For the door of a bench imaging cabinet we need the outer face with its two side edges, flush with the housing above it. With the door shut, x from the centre, y back from the doorway's face and z up from the bench, the housing is 380 mm wide with its front at y = -30, 15 mm corners and its lower edge at z = 462; a sill lies below z = 20, and an inner plate 377.6 mm wide, with flanges at top and bottom, closes the back at y = -2. The hinges turn about x = -190, y = -1 on links 14 mm high that reach forward to y = -8 at z = 122 and 382, a finger recess 110 mm long at z = 240 in the right edge has its floor at y = -19 and is pulled with about 27 N, and 300 doors are built a year.

The inner plate closes top, bottom and back, so the skin needs only a face and two sides. It is one sheet of DC01 steel, laser-cut, bent to a shallow U and powder coated. At 1.2 mm it weighs about 0.18 m² x 9.4 = 1.7 kg, which the hinges have to carry.

Its outer corners have the housing's 15 mm radius, so the surfaces run on across the gap. The skin ends at z = 460, 2 mm below the housing, and its sides end at y = -2, 2 mm in front of the doorway.

In the left side, two notches 16 mm high and 6.5 deep let the hinge links swing, with 1 mm above and below and 0.5 in front.

In the right side an opening 110 mm long runs from y = -19 to the rear edge. Fingers enter the recess there, and no handle stands out. Its front edge falls on the corner's curve and is cut square to the sheet, as a laser cuts the flat blank.

The part in CadQuery (millimetres):

```python
"""Door skin."""

import cadquery as cq

T = 1.2
X = 190
FRONT = -30
CORNER = 15
FOOT_H = 12
BASE_T = 8
DECK = FOOT_H + BASE_T
BROW = 462
GAP = 2
DOOR_TOP = BROW - GAP
PIVOT = (-X, -GAP / 2)
HINGE_Z = (122, 382)
LINK_W = 14
LINK_DEPTH = 7
MORTISE_PLAY = 1
CATCH_Z = 240
RECESS_L = 110
RECESS_Y = -19


def rounded_block(half_width, front, radius):
    """A block from front to the door's back edge, its two front corners rounded."""
    return (
        cq.Workplane("XY", origin=(0, front, DECK))
        .box(2 * half_width, -GAP - front, DOOR_TOP - DECK, centered=(True, False, False))
        .edges("|Z and <Y")
        .fillet(radius)
    )


# A bent strip of sheet
skin = rounded_block(X, FRONT, CORNER).cut(rounded_block(X - T, FRONT + T, CORNER - T))

link_notches = (
    cq.Workplane("XY")
    .pushPoints([(*PIVOT, z) for z in HINGE_Z])
    .box(4 * T, 2 * (LINK_DEPTH + 0.5), LINK_W + 2 * MORTISE_PLAY, combine=False)
)
for notch in link_notches.vals():
    skin = skin.cut(cq.Workplane(obj=notch))

# the recess's mouth, cut square to the sheet
x, y, dy = X - CORNER, FRONT + CORNER, RECESS_Y - FRONT - CORNER
dx = (CORNER ** 2 - dy ** 2) ** 0.5
mouth = (
    cq.Workplane("XY", origin=(0, 0, CATCH_Z))
    .polyline([(x, y), (x + 2 * dx, y + 2 * dy), (x + 2 * dx, 0), (x, 0)])
    .close()
    .extrude(RECESS_L / 2, both=True)
)

result = skin.cut(mouth)
```
